Guests take food out of this compartment of a delivery robot, so its lining must be smooth and easy to wipe. It stands on a steel floor plate, with M4 threads at x -130, y ±45 and x 120, y ±132 (x forward from the plate's centre), under a ceiling 241 mm above. Posts limit it to 170 mm each side, and the outer skin to x 191 at the bottom and 195 at the top. Inside, the skin's sides stand at y ±187 and its front corners have an 82 mm radius. Under the lining the doors' lowest arms swing up to 6 mm above the plate, and the front skin's tabs rise to 6.5 mm when they are lifted off their pins.

It is open to the rear. There the shut doors' upright bars reach forward to x -172, at y ±95 to ±135; between them the doors' inner faces stand at x -191 at floor height. A loose tray, 326 × 316 mm at its foot and 3.5 mm more each way at its rim, with its rear edge at x -150, carries 10 kg and must not slide out by itself. A 154 × 170 × 3 mm hatch about the centre lies flush in the floor, for the battery below. 2,000 a year.

A seamless tub is easiest to clean, so I mould floor and three walls in one piece of 3 mm ABS. The front corners have a 62 mm outer radius, and the walls lean at least 0.6 degrees so the core draws out through the open top.

The hatch takes the middle out of the floor, just where the tray's 10 kg lies. So besides the four screwed feet there are four more round the opening, at x ±92 and y ±100, which hold up its edges. All feet are 8 mm high and hollow from above. The screw holes are 5 mm for M4, since a moulding this large shrinks by varying amounts.

The liner is 240.5 mm high, 0.5 under the ceiling. Its sill is cut back to x -166 where the doors' bars stand, and runs on to x -186 between them. Just behind the tray a lip rises 6 mm: the tray stays put in motion, but a guest or cleaner can lift it over.

The part in CadQuery (millimetres):

```python
"""Lower liner."""

import math
import cadquery as cq

WALL = 3
DRAFT = 1
SEAM = 0.5
CORNER_R, ROOT_R = WALL / 2, 1  # inside corners of mouldings: between walls, and at the root of a rib
DRILL_POINT = 118
LINER_HOLE = 5  # clears an M4 screw wherever a large moulding's shrinkage puts it
HATCH = (154, 170, 3)
FLOOR_Z = 261
FLOOR_T = 6
CEILING_T = 6
FLOOR_TOP = FLOOR_Z + FLOOR_T
MID_TOP = 514
LINER_HALF, LINER_R, LINER_MOUTH_X, LINER_DRAFT = 169.5, 62, -150, 0.6
LOWER_CABIN = 8, MID_TOP - FLOOR_TOP - CEILING_T - SEAM, 189, 193  # foot, height, front at the floor and at the top
LINER_FEET = [(x, side * y) for x, y in ((-130, 45), (120, 132)) for side in (1, -1)]
MIDDLE_FEET, FOOT_FLOOR = [(92, 0), (-92, 0), (0, 100), (0, -100)], 4
LINER_GATE_D = 7  # under the first middle foot
TRAY_LIP_X = LINER_MOUTH_X - 3.5
TRAY_LIP_H = 6


def lean(height, degrees=DRAFT):
    return height * math.tan(math.radians(degrees))


def outline(rear, front, half, rear_r, front_r, grow=0):
    """A level face with round corners, grown outward all round."""
    return (
        cq.Sketch()
        .push([((rear + front) / 2, 0)])
        .rect(front - rear + 2 * grow, 2 * (half + grow))
        .reset()
        .vertices("<X")
        .fillet(rear_r + grow)
        .reset()
        .vertices(">X")
        .fillet(front_r + grow)
        .reset()
    )


def cone(d, length, degrees=DRAFT):
    """A boss or a core pin: d across where it starts, and wider by the draft along its way."""
    return cq.Solid.makeCone(d / 2, d / 2 + lean(length, degrees), length)


def gate_pocket(x, y, z, d):
    """The dimple in an underside that a sprue stands in; a drill's point takes its stub off below the face."""
    return cq.Solid.makeCone(d / 2, 0, lean(d / 2, 90 - DRILL_POINT / 2), cq.Vector(x, y, z))


def at_points(shape, points, z=0):
    """Copies of a shape at points on one level."""
    return (
        cq.Workplane("XY", origin=(0, 0, z))
        .pushPoints(points)
        .eachpoint(lambda loc: shape.moved(loc), useLocalCoordinates=True)
    )


def round_rims(body, z, radius):
    """Rounds the full circles that lie at one level."""
    return body.edges().filter(lambda e: e.IsClosed() and abs(e.Center().z - z) < 1e-3).fillet(radius)


def tub(cabin, wall=0, rear=-260):
    """A cabin's outside, or with a wall its inside; it runs on past the mouth and the top."""
    foot, height, front_low, front_high = cabin
    low = outline(rear, front_low, LINER_HALF - lean(height - foot, LINER_DRAFT), 12, LINER_R, -wall)
    high = outline(rear, front_high, LINER_HALF, 12, LINER_R, -wall)
    return (
        cq.Workplane("XY", origin=(0, 0, foot + wall))
        .placeSketch(low, high.moved(cq.Location(cq.Vector(0, 0, height - foot))))
        .loft(ruled=True)
        .faces("<Z")
        .edges()
        .fillet(8 - wall)
    )


def mouth(cabin):
    """What lies outside a cabin's sill and the drafted ends of its walls."""
    half = [(LINER_MOUTH_X, 230), (LINER_MOUTH_X, 154), (-166, 138), (-166, 94), (-186, 82)]
    plan = [(-400, 230), *half, *[(x, -y) for x, y in half[::-1]], (-400, -230)]
    wire = cq.Wire.makePolygon([cq.Vector(x, y, 0) for x, y in plan], close=True)
    way = cq.Vector(lean(cabin[1] + 50, LINER_DRAFT), 0, cabin[1] + 50)
    return cq.Workplane(obj=cq.Solid.extrudeLinear(wire, [], way))


cabin = LOWER_CABIN

foot, feet = cabin[0], LINER_FEET + MIDDLE_FEET
floor = foot + WALL

liner = tub(cabin).union(at_points(cone(17, foot + 1), feet))
liner = round_rims(liner, foot, CORNER_R)
liner = liner.cut(tub(cabin, WALL))

well = cq.Workplane(obj=cone(12, foot + 1)).faces("<Z").edges().fillet(CORNER_R).val()
liner = liner.cut(at_points(well, feet, FOOT_FLOOR))
liner = round_rims(liner, floor, WALL)

liner = liner.cut(cq.Workplane(obj=gate_pocket(*MIDDLE_FEET[0], 0, LINER_GATE_D)))
liner = liner.cut(mouth(cabin))

# Lip that keeps the tray in until it is lifted
lip = (
    cq.Workplane("XY", origin=(TRAY_LIP_X, 0, floor - 1))
    .rect(2, 270)
    .workplane(offset=TRAY_LIP_H + 1)
    .rect(1.6, 262)
    .loft()
)
liner = (
    liner.union(lip)
    .edges(cq.selectors.BoxSelector((TRAY_LIP_X - 2, -137, floor - 0.1), (TRAY_LIP_X + 2, 137, floor + 0.1)))
    .fillet(ROOT_R)
)

liner = liner.cut(cq.Workplane("XY").pushPoints(LINER_FEET).circle(LINER_HOLE / 2).extrude(FOOT_FLOOR))

# The opening that the cover plate lies in
opening = (
    cq.Workplane("XY", origin=(0, 0, foot))
    .box(HATCH[0] + 2 * SEAM, HATCH[1] + 2 * SEAM, WALL, centered=(True, True, False))
    .edges("|Z")
    .fillet(8 + SEAM)
)
liner = liner.cut(opening)

result = liner
```
